A robot's moving head needs a clear cover that keeps hands and dust out. A camera looks through it. Datum: the axis and top face of the ring that clamps the cover to the body; heights from that face, in mm.

The ring's lip has an inner radius of 130 and an underside at −2.5, with a 1.5 × 1.5 chamfer on the edge between them. Below the lip the ring is open to radius 135.5. A foam gasket, radius 128 to 135, pushes up from below; its top must end at −4.9.

The head sweeps a sphere of radius 115 about a point on the axis at height 25. The crown may reach 155, or the robot will not fit under its counter.

Visitors lean on the crown with up to 400 N. Crews wipe the cover every day and take it off now and then. Yearly need: 50.

People will lean on this cover, so it is polycarbonate, which bends where acrylic would crack. At 50 a year it is vacuum formed over a polished tool and trimmed on a router. Forming stretches the sheet to about 2.2 times its area, so a 2.4 mm sheet would end near 1.1 mm. It takes a 6 mm sheet, which leaves 2.7 mm on average, but not evenly: the first cover must be measured at the crown and at the flange. The crown needs at least 2.4 mm, and at most 5.4 mm, since the tool's top lies at 149.6 and the crown may reach 155. The flange must be 2.4 mm, or the gasket would not end at −4.9: where it comes out thicker, the router mills its underside down.

Polycarbonate scratches easily, and on a bare cover daily wiping would cloud the camera's view. So the outside gets a clear hard coat. It goes on after forming and trimming, because a cured coat would crack as the sheet stretches. At about 0.01 mm it changes no fit.

The top is half a sphere, outer radius 127 mm, centred at height 25, with a 2.4 mm wall. That leaves about 10 mm around the moving head and puts the crown at 152 mm. Below the sphere the skirt opens by 3°, so the part leaves its tool.

The foot is a flat flange out to radius 135 mm. It fills the space between the ring's lip at −2.5 and the gasket at −4.9. Fillets of 3 mm outside and 4.4 mm inside keep the corner from tearing in forming and cracking in use.

Under 400 N the crown gives about 0.4 × 400 × 126 / (2,300 × 2.4²) = 1.5 mm. Whether it springs back without a mark has to be tested on a coated cover, since the coat is more brittle than the sheet.

The part in CadQuery (millimetres):

```python
"""Dome. Clear polycarbonate, with a hard coat on the outside after forming and trimming."""

import math
import cadquery as cq

COLLAR_R = 138
COLLAR_WALL = 2.5
DOME_R, DOME_RISE, DOME_WALL, DOME_DRAFT = 127, 25, 2.4, 3
DOME_FOOT = (3, 4.4)
SEAT_R = (122.4, 135.2)


def dome_line(inset):
    """Where the dome's straight skirt leaves the sphere, and a function for its radius at a height."""
    a, r = math.radians(DOME_DRAFT), DOME_R - inset
    x, z = r * math.cos(a), DOME_RISE + r * math.sin(a)
    return (x, z), lambda h: x + (z - h) * math.tan(a)


def bubble(inset, foot, flange_r, flange_height, fillet_r):
    """The dome as a solid, inset from its outer face, on a flange that stands on height foot."""
    joint, radius = dome_line(inset)
    r = DOME_R - inset
    level = foot + flange_height
    middle = math.radians((90 + DOME_DRAFT) / 2)
    return (
        cq.Workplane("XZ")
        .moveTo(0, foot)
        .lineTo(flange_r, foot)
        .lineTo(flange_r, level)
        .lineTo(radius(level), level)
        .lineTo(*joint)
        .threePointArc((r * math.cos(middle), DOME_RISE + r * math.sin(middle)), (0, DOME_RISE + r))
        .close()
        .revolve(360, (0, 0), (0, 1))
        # The circle where the dome's wall meets the flange
        .edges("%CIRCLE")
        .filter(lambda edge: abs(edge.radius() - radius(level)) < 0.01)
        .fillet(fillet_r)
    )


foot = -COLLAR_WALL - DOME_WALL
room = bubble(DOME_WALL, foot - 1, COLLAR_R, 1, DOME_FOOT[1])
dome = bubble(0, foot, SEAT_R[1] - 0.2, DOME_WALL, DOME_FOOT[0]).cut(room)

result = dome
```
